Between a motor and the roof of its clamp we need something springy that presses the motor on to an acrylic deck. The motor's upper flat is 9.8 mm wide and 25.5 mm long, and the roof's recess stands 1 mm above it once the clamp is screwed down. The recess is 22.4 mm long and 9.4 mm wide, and the part has to fit in it. The push should be about 40 N and must not depend on the screws' torque, because the acrylic crazes under lasting load. It has to keep the motor from sliding out under 2 N, and it must stay in the clamp when pupils take the robot apart. Each robot has two, so 400 a year.

The gap is fixed at 1 mm, so the push depends only on the pad's area, thickness and firmness. A firm closed-cell silicone foam gives about 0.2 MPa when squeezed by a third. From 1.5 mm down to 1 mm that is the right squeeze, and 40 N then needs 200 mm².

I make it 22 × 9 mm, or 198 mm². It stays inside the motor's flat, with 0.4 mm to spare on each long side, so all of it presses evenly. In the recess it has 0.2 mm of room all round. The corners are rounded to 0.5 mm.

The foam comes as self-adhesive sheet and is laser-cut with its liner on. The adhesive keeps the pad in the clamp. How much push remains after a year under squeeze has to be tested.

The part in FreeCAD (millimetres):

```python
"""Motor pad."""

import FreeCAD as App
import Part
from FreeCAD import Vector

PAD_L = 22
PAD_W = 9
PAD_T = 1.5
PAD_R = 0.5

pad = Part.makeBox(PAD_L, PAD_W, PAD_T, Vector(-PAD_L / 2, -PAD_W / 2, 0))
corners = [
    e for e in pad.Edges
    if e.BoundBox.ZLength > PAD_T / 2
]
pad = pad.makeFillet(PAD_R, corners)

result = pad
Part.show(result)
```
